- Holds the cables at the foot of a robot arm's hollow vertical axis. Above it they twist 165 degrees each way; below it nothing may move.
- Datum: the vertical axis, and the lower faces of two cast posts. The posts have M5 threads, facing down, 36 mm to each side and 46 mm behind the axis.
- A split clamp, 34 x 10 mm, is centred 88 mm below the posts. Its seat is a vertical face 12.5 mm behind the axis. Two M3 screws, 27 mm apart, hold it.
- Eleven connector sockets snap into 9.2 x 11.2 mm windows in 2 mm sheet. Their collars are 11 x 13 mm. Keep them clear of the cables in the middle.
- One wire tether from a drawer hooks on here and takes a hand's pull.
- Dry, inside a closed base. 400 a year.

The posts face down and the clamp needs a vertical seat, so the part is an angle. The sockets ask for 2 mm sheet. I laser cut it from DC01 steel, bend it once and zinc plate it.

The foot is 42 mm deep, with two 5.5 mm holes 33.5 mm from the upstand's outer face (46 - 12.5). The upstand is 96 mm high, which leaves 3 mm beyond the clamp. Two M3 threads in the sheet take the clamp's screws.

The windows stand in two groups, six on one side and five on the other, with about 50 mm between them for the cables. A pitch of 12.5 x 14.5 mm leaves 1.5 mm between neighbouring collars. That sets the width at 104 mm, with about 4 mm outside the last collar. A 3.4 mm hole takes the tether.

CAD program (build123d, mm):

```python
"""Cable clamp plate, drawn upside down: z = 0 is the foot's face on the posts, and +z points down.
y = 0 is the clamp's seat, 12.5 mm behind the vertical axis, and +y points to the rear."""

import math
from collections import namedtuple
from build123d import *

CLEAR = {3: 3.4, 4: 4.5, 5: 5.5, 6: 6.6, 10: 11, 12: 13.5}
CLAMP = (10, 34, 12.5)
CLAMP_SCREWS = [(0, 13.5), (0, -13.5)]
COUPLER = (9, 11)
COUPLER_PITCH = (12.5, 14.5)
COUPLER_PLAY = 0.2


def grid(columns, rows, centre=0, low=15):
    return [(centre + COUPLER_PITCH[0] * (i - (columns - 1) / 2), low + COUPLER_PITCH[1] * j) for j in range(rows) for i in range(columns)]


Bracket, BRACKET_SHEET = namedtuple("Bracket", "width foot high clamp couplers"), 2
BASE_BRACKET = Bracket(104, 42, 96, 88, grid(2, 3, -36, 30) + grid(2, 3, 36, 30)[1:])
J1_POST_END = 138
CLAMP_POSTS = [(36, -46), (-36, -46)]
TETHER = (54, 103), (14, 60)  # holes for the drawer's tether: the first is in the drawer, the second in this plate's upstand


def rounds(plane, d, z0, z1, at=((0, 0),), mode=Mode.ADD):
    """Round bosses between two levels of a plane."""
    with BuildSketch(plane.offset(z0)) as circles:
        with Locations(*at):
            Circle(d / 2)
    extrude(circles.sketch, z1 - z0, dir=plane.z_dir, mode=mode)


def holes(plane, d, z0, z1, at=((0, 0),)):
    rounds(plane, d, z0, z1, at, Mode.SUBTRACT)


def prism(plane, outline, z0, z1, mode=Mode.ADD, taper=0):
    extrude(plane.offset(z0) * outline, abs(z1 - z0), dir=plane.z_dir * math.copysign(1, z1 - z0), taper=taper, mode=mode)


def oblong(w, h, r, inset=0.0, centre=(0, 0)):
    with BuildSketch() as outline:
        with Locations(centre):
            RectangleRounded(w - 2 * inset, h - 2 * inset, r - inset * r / (min(w, h) / 2))
    return outline.sketch


def angle_section(thick, leg, upstand, width, gap=0):
    """Sheet bent square at a radius of its thickness: the leg runs along +y, the upstand along +z, the outer corner is the x axis. A gap parts the upstand into two tabs."""
    with BuildSketch(Plane.YZ) as outline:
        Polygon((0, 0), (leg, 0), (leg, thick), (thick, thick), (thick, upstand), (0, upstand), align=None)
        fillet(outline.vertices().sort_by_distance((0, 0, 0))[0], 2 * thick)
        fillet(outline.vertices().sort_by_distance((thick, thick, 0))[0], thick)
    extrude(outline.sketch, width / 2, both=True)
    if gap:
        prism(Plane.XY, oblong(gap, 5.5 * thick, thick / 2), 0, upstand, Mode.SUBTRACT)


def coupler_window():
    return oblong(*(side + COUPLER_PLAY for side in COUPLER), 0.5)


def clamp_holes(size):
    return [(across, size.clamp) for _, across in CLAMP_SCREWS]


BASE_ANCHOR = Plane((0, -CLAMP[2], J1_POST_END), (1, 0, 0), (0, 0, -1))


def seen_from(plane, points):
    return [tuple(plane.to_local_coords(Vector(p)))[:2] for p in points]


size = BASE_BRACKET
in_foot = [(CLEAR[5], seen_from(BASE_ANCHOR, CLAMP_POSTS))]
in_upstand = [(3, clamp_holes(BASE_BRACKET)), (CLEAR[3], [TETHER[1]])]
gap = 0

window = coupler_window()
with BuildPart() as bracket:
    angle_section(BRACKET_SHEET, size.foot, size.high, size.width, gap)
    for at in size.couplers:
        prism(Plane.XZ, Pos(*at) * window, -BRACKET_SHEET, 0, Mode.SUBTRACT)
    for d, at in in_foot:
        holes(Plane.XY, d, 0, BRACKET_SHEET, at)
    for d, at in in_upstand:
        holes(Plane.XZ, d, -BRACKET_SHEET, 0, at)

result = bracket.part
```
